- Needed: the seat that carries a free-rolling front wheel on its stub axle, in a small race car. 40 a year.
- Datum: outer face of the outboard wheel bearing, on the axle; distances run outward.
- Bearing: only the inner ring, 5 to 6.8 mm in diameter, may be touched. The outer ring begins just outside it and stands still.
- Axle: 4.99 mm, plain up to 5.5 mm, then an M4 thread. A loose cross pin, 2 x 10 mm, sits in it with its centre at 2.1 mm.
- Wheel: has the usual 12 mm model-car hexagon socket, 4.5 mm deep, and seats at 6 mm. A lock nut presses wheel, seat and bearing ring together.
- The wheel must not turn on the axle, and the pin must not fall out.

The nut's force passes through this piece into the bearing's inner ring, so the inner end is a boss 6.8 mm across and 1 mm high. Without it the hexagon would rub on the outer ring.

The rest is a 12 mm hexagon, 5 mm long, with its corners rounded to 0.5. Its outer face is at 6 mm, half a millimetre past the plain shank, so the nut clamps the wheel and not the axle's shoulder.

A closed slot in the inner face takes the cross pin. It is 2.2 wide and 3.2 deep, which leaves 0.1 mm beyond the pin, so the clamping force stays off it. The slot points at two corners, where the hexagon reaches nearly 6.9 mm from the axis instead of 6. About 1 mm of metal remains beyond each end and keeps the pin in.

I mill it from 6061-T6: the hexagon keeps its flats through many wheel changes, and the bore of 5.05 slides on the axle.

The model, in build123d:

```python
"""Hex hub. The boss that bears on the inner ring is up; the face that takes the wheel is at z = 0."""

from build123d import *

RING_D = 6.8
HEX_AF = 12
HEX_L = 6
HEX_BOSS = 1
PIN_L = 10
PIN_SLOT_W = 2.2
PIN_SLOT = 3.2
HEX_BORE, HEX_CORNER = 5.05, 0.5
ON_FLOOR = (Align.CENTER, Align.CENTER, Align.MIN)
CUT = Mode.SUBTRACT


def rounds(places, d, z, mode=Mode.ADD):
    """Upright cylinders between two heights, for the part being built."""
    with Locations(*[(x, y, min(z)) for x, y in places]):
        return Cylinder(d / 2, abs(z[1] - z[0]), align=ON_FLOOR, mode=mode)


AXIS = [(0, 0)]


def hexagon(across_flats, z=0):
    """A hexagon with its flats toward x."""
    with BuildSketch(Plane.XY.offset(z)) as sketch:
        RegularPolygon(across_flats / 2, 6, major_radius=False, rotation=30)
    return sketch.sketch


with BuildPart() as part:
    extrude(hexagon(HEX_AF), HEX_L - HEX_BOSS)
    fillet(part.edges().filter_by(Axis.Z), HEX_CORNER)
    rounds(AXIS, RING_D, (0, HEX_L))
    rounds(AXIS, HEX_BORE, (0, HEX_L), CUT)
    with BuildSketch(Plane.XY.offset(HEX_L)):
        SlotOverall(PIN_L + 1.6, PIN_SLOT_W, rotation=90)
    extrude(amount=-PIN_SLOT, mode=CUT)

result = part.part
```
